- Holds a plug-in power supply in its bay until a thumb releases it; springs back by itself.
- Datum, mm: x from the case's mid-width (left negative), y from its inner end, z from its underside.
- Left case wall: inner face x −33.2, outer −34; rivets 2.5 at y 111 and 132.5, z 25.5; window y 174.5–183.8, z 35.1–36.9.
- The bay's slot edge bears at y 183, out to x −37, with up to 100 N.
- Rear panel, y 185.2–186: a notch from x −29.3 to −16, free height z 35.1–36.9.
- A plastic thumb piece, centred x −23.2, from y 189.5, is pushed at y 196 toward +x with 5–25 N. It must not slip off.
- The catch must come flush with the outer wall.
- 300,000 a year, indoors.

One strip of hard 301 stainless, 0.8 mm thick, does the springing, the catching and the release. It is stamped in a progressive die, with inside radii of 3.2 mm, four times the thickness, because hard strip cracks on tighter bends.

An upright leaf 12.9 mm high is riveted to the wall. Its top edge folds into a flat arm that carries the catch and the tail. The bay's 100 N therefore acts in the plane of the arm, where it is stiff.

The leaf bends over the 17.5 mm between the second rivet and the fold. Turning it 4.1° brings the catch flush. With 2° of preload, which keeps a heel on the wall, that takes about 12 N at the thumb. The notch stops it at 5°, where the section through the rivet hole sees about 770 MPa against a yield near 1,000. The model shows the spring as it sits in the case; the die must bend the leaf 2° further toward the wall at its joggle, or there is no preload. The tail is 6.4 mm wide, with a 2.5 mm hole that keys the plastic.

The model, in CadQuery:

```python
"""Latch spring. A leaf on the cover's left wall; its top edge folds in to a flat arm with the catch and the thumb tab's tail.

Drawn as it sits in the case. Free, the leaf is bent 2 degrees further toward the wall at the joggle."""

import math
import cadquery as cq

W = 68
L = 186
T = 0.8  # sheet
CORNER = 0.4  # radius of punched corners
CSK_DEPTH = 0.5
LEAF_T, LEAF_R, LEAF_JOG, LEAF_JOG_ANGLE = 0.8, 3.2, 1, 15
LEAF_Y = (106, 138, 150, 166)  # root, joggle, start and end of the fold
LEAF_Z, CATCH_Z = 19, 35.6  # lower edge of the leaf, underside of the catch
CATCH_Y, CATCH_L, CATCH_OUT = 183, 7, 3
TAIL_X, TAIL_W, TAIL_IN, TAIL_KEY, TAIL_GUSSET = -23.2, 6.4, 10, 2.5, 2.4  # the tail in the thumb tab, its keying hole and its wider root
RIVETS = [(111, 25.5), (132.5, 25.5)]
RIVET_HEAD = 3.6
THUMB_Y = 189.5
LATCH_X = -W / 2 + T + LEAF_JOG


def round_bends(sheet, bends):
    """Round the sheet's bends, each given by the middle of its edge and a radius."""
    for middle, radius in bends:
        sheet = sheet.edges(cq.selectors.NearestToPointSelector(middle)).fillet(radius)
    return sheet


root, jog, fold, end = LEAF_Y
wall, bend = -W / 2 + T, LEAF_R + LEAF_T
arm_x, web_z = LATCH_X + bend + 0.5, CATCH_Z + LEAF_T - bend - 0.5
left, right, tip = TAIL_X - TAIL_W / 2, TAIL_X + TAIL_W / 2, THUMB_Y + TAIL_IN

# leaf with its joggle
jog_end = jog + LEAF_JOG / math.tan(math.radians(LEAF_JOG_ANGLE))
mitre = LEAF_T / 2 * math.tan(math.radians(LEAF_JOG_ANGLE / 2))
mid_z = (LEAF_Z + web_z) / 2
leaf = (
    cq.Workplane("XY", origin=(0, 0, LEAF_Z))
    .polyline([
        (wall, root), (wall, jog + mitre), (LATCH_X, jog_end + mitre), (LATCH_X, end),
        (LATCH_X + LEAF_T, end), (LATCH_X + LEAF_T, jog_end - mitre), (wall + LEAF_T, jog - mitre), (wall + LEAF_T, root),
    ])
    .close()
    .extrude(web_z - LEAF_Z)
)
leaf = round_bends(leaf, [
    ((wall, jog + mitre, mid_z), bend),
    ((wall + LEAF_T, jog - mitre, mid_z), LEAF_R),
    ((LATCH_X, jog_end + mitre, mid_z), LEAF_R),
    ((LATCH_X + LEAF_T, jog_end - mitre, mid_z), bend),
])

# fold from the leaf to the arm
mid_y = (fold + end) / 2
web = (
    cq.Workplane("XZ", origin=(0, end, 0))
    .polyline([
        (LATCH_X, LEAF_Z), (LATCH_X, CATCH_Z + LEAF_T), (arm_x + 1, CATCH_Z + LEAF_T),
        (arm_x + 1, CATCH_Z), (LATCH_X + LEAF_T, CATCH_Z), (LATCH_X + LEAF_T, LEAF_Z),
    ])
    .close()
    .extrude(end - fold)
)
web = round_bends(web, [
    ((LATCH_X, mid_y, CATCH_Z + LEAF_T), bend),
    ((LATCH_X + LEAF_T, mid_y, CATCH_Z), LEAF_R),
])

arm = (
    cq.Workplane("XY", origin=(0, 0, CATCH_Z))
    .polyline([
        (arm_x, fold), (arm_x + 3, fold), (right, end), (right, tip - 1.5), (right - 0.8, tip), (left + 0.8, tip), (left, tip - 1.5),
        (left, THUMB_Y - 0.5), (left - TAIL_GUSSET, L + T), (left - TAIL_GUSSET, CATCH_Y),
        (-W / 2 - CATCH_OUT, CATCH_Y), (-W / 2 - CATCH_OUT, CATCH_Y - 1.5), (wall + 0.5, CATCH_Y - CATCH_L - 1),  # catch and its ramp
        (wall + 0.5, CATCH_Y - CATCH_L - 2.5), (wall, CATCH_Y - CATCH_L - 3.5), (wall, end + 3), (arm_x, end + 3),  # heel, which presses on the wall
    ])
    .close()
    .extrude(LEAF_T)
)

# the punched corners are the straight edges as long as the sheet is thick
latch = (
    leaf.union(web)
    .union(arm)
    .edges("%LINE")
    .filter(lambda e: abs(e.Length() - LEAF_T) < 1e-4)
    .fillet(CORNER)
)

rivet_holes = (
    cq.Workplane("YZ", origin=(wall, 0, 0))
    .pushPoints(RIVETS)
    .circle(RIVET_HEAD / 2 - CSK_DEPTH)
    .extrude(LEAF_T)
)
key_hole = (
    cq.Workplane("XY", origin=(TAIL_X, THUMB_Y + TAIL_IN / 2, CATCH_Z))
    .circle(TAIL_KEY / 2)
    .extrude(LEAF_T)
)

result = latch.cut(rivet_holes).cut(key_hole)
```
